This is the outer shell of a serving robot's left forearm. Positions are forward of and below the shoulder's axis, and x outward from the robot's middle.

- A 5 mm plate, x = 159 to 164, runs inside and carries the load. A lid closes the inner side at x = 159. M4 screws come through both at (190, 174) and (255, 169).
- The upper arm meets it on a line from (165, 146) to (158, 206), out to x = 199.
- At 325 forward a hand's plug, 26 x 28 mm, enters by 33 mm.
- A tray lies on top, 146 below. Its rear floor edge is 197 forward, and its wall leans back 13 in 28 mm. A slot 7 x 11 mm in that wall is centred 11 mm up, at x = 174.
- A 2 mm tie must pass under the tray at 277.

Through the tray, up to 60 N presses down on this arm, and a shove puts 25 N rearward on it. 40 a year.

The inner plate carries the arm's bending, so the shell only has to give shape, locate the tray and pass its weight on to the plate. It is printed in ABS with its open side down, then filled, sanded and painted.

The walls are about 3.4 mm, and the outer edges have 5 mm chamfers. Two 11 mm bosses stand on the plate and take threaded inserts. A thin rib ties each boss to the wall.

Behind the tray stands a lug, 16 mm high and 23 mm wide, sloped like the tray's wall, so the two meet over a face. Its foot is 24 mm long: 25 N x 16 mm over 2,208 mm³ is 0.2 MPa.

A 5 mm peg reaches 7 mm forward from the lug into the tray's slot. It holds the rear wall sideways and down, with 1 mm of play on each side. The peg lies along the printed layers, its stronger direction.

The tie runs in a channel 2.6 mm wide and 2.4 mm deep, so the tray still lies flat.

CAD program (CadQuery, mm):

```python
"""Left forearm. The tray is pushed home against its lug, and its peg then holds the tray's rear wall sideways and down."""

import cadquery as cq

WALL = 3  # printed shells
ARM_IN, LID_T, SPINE_T, ARM_EDGE = 155, 4, 5, 5
SPINE_X = ARM_IN + LID_T
ELBOW_IN, ELBOW_OUT, ELBOW_X, ELBOW_EDGE = (-165, -146), (-158, -206), 199, 0.6
WRIST_Y, WRIST_LOW, WRIST_X = -325, -183, 196
ARM_TOP = ELBOW_IN[1]
FORE_SCREWS = (-190, -255)
HAND_X = 177
TRAY_SIZE = (424, 274)
TRAY_H = 28
TRAY_FLARE = 13
TRAY_Y = -319
TRAY_RIM, TRAY_PEG = 2, (174, 9, 5, 7)  # the rim's overhang; x, height, diameter and length of a peg in the last piercing of the rear wall
LUG_H, LUG_TOP, LUG_FOOT, LUG_X = 16, 6, 24, 182  # the stop behind the tray
TIE_Y = -277
TIE_WAY = (2.6, 2.4)

FOREARM = [(ELBOW_IN, ELBOW_OUT, ELBOW_X), ((WRIST_Y, ARM_TOP), (WRIST_Y, WRIST_LOW), WRIST_X)]
HAND_Z = (ARM_TOP + WRIST_LOW) / 2
FORE_SEATS = [(y, HAND_Z + (y - WRIST_Y) * (ELBOW_OUT[1] - WRIST_LOW) / (ELBOW_OUT[0] - WRIST_Y) / 2) for y in FORE_SCREWS]
SHELL_X = SPINE_X + SPINE_T


def arm_wire(section, inner, inset=0):
    """One section of the arm from x = inner outward, with the chamfers of its outer edges."""
    a, b, x = cq.Vector(0, *section[0]), cq.Vector(0, *section[1]), cq.Vector(1, 0, 0)
    way, outer = (b - a).normalized(), section[2] - inset
    a, b = a + way * inset, b - way * inset
    points = [
        a + x * inner,
        a + x * (outer - ARM_EDGE),
        a + way * ARM_EDGE + x * outer,
        b - way * ARM_EDGE + x * outer,
        b + x * (outer - ARM_EDGE),
        b + x * inner,
    ]
    return cq.Wire.makePolygon(points, close=True)


def arm_loft(inner, inset=0):
    wires = [arm_wire(s, inner, inset) for s in FOREARM]
    return cq.Workplane(obj=cq.Solid.makeLoft(wires, True))


def tie_way(more=0):
    """The channel that keeps a tie in its place, under the tray."""
    width, depth = TIE_WAY[0] + 2 * more, TIE_WAY[1] + more
    return cq.Workplane("XY", origin=(HAND_X, TIE_Y, ARM_TOP - depth)).box(
        2 * (ELBOW_X - ARM_IN), width, depth, centered=(True, True, False)
    )


bosses = cq.Workplane("YZ", origin=(SHELL_X, 0, 0)).pushPoints(FORE_SEATS).circle(11 / 2).extrude(50)
# a rib ties each boss to the wall
ribs = (
    cq.Workplane("YZ", origin=(SHELL_X + 1, 0, 0))
    .pushPoints(FORE_SEATS)
    .box(2, 50, 50, centered=(True, False, False))
)
hollow = arm_loft(SPINE_X - 1, WALL + 0.4).cut(bosses).cut(ribs).cut(tie_way(WALL))

# Takes the sharp edge off the elbow's mitre.
blunt = (
    cq.Workplane("XY")
    .box(100, 200, 100, centered=False)
    .translate((SPINE_X - 10, ELBOW_OUT[0] - ELBOW_EDGE - 200, ELBOW_OUT[1] + ELBOW_EDGE))
)
screws = cq.Workplane("YZ", origin=(SHELL_X, 0, 0)).pushPoints(FORE_SEATS).circle(5 / 2).extrude(12)
shell = arm_loft(SPINE_X).intersect(blunt).cut(hollow).cut(screws).cut(tie_way())

foot, lean, (x, high, d, long) = TRAY_Y + TRAY_SIZE[1] / 2 - TRAY_FLARE - TRAY_RIM + 0.1, TRAY_FLARE / TRAY_H, TRAY_PEG
lug = (
    cq.Workplane("YZ", origin=(SPINE_X, foot, ARM_TOP))
    .polyline([(0, 0), (LUG_FOOT, 0), (LUG_H * lean + LUG_TOP, LUG_H), (LUG_H * lean, LUG_H)])
    .close()
    .extrude(LUG_X - SPINE_X)
)
peg = (
    cq.Workplane("XZ", origin=(x, foot + high * lean + d / 2, ARM_TOP + high))
    .circle(d / 2)
    .extrude(long + d / 2)
    .faces("<Y")
    .chamfer(1)
)

result = shell.union(lug).union(peg)
```
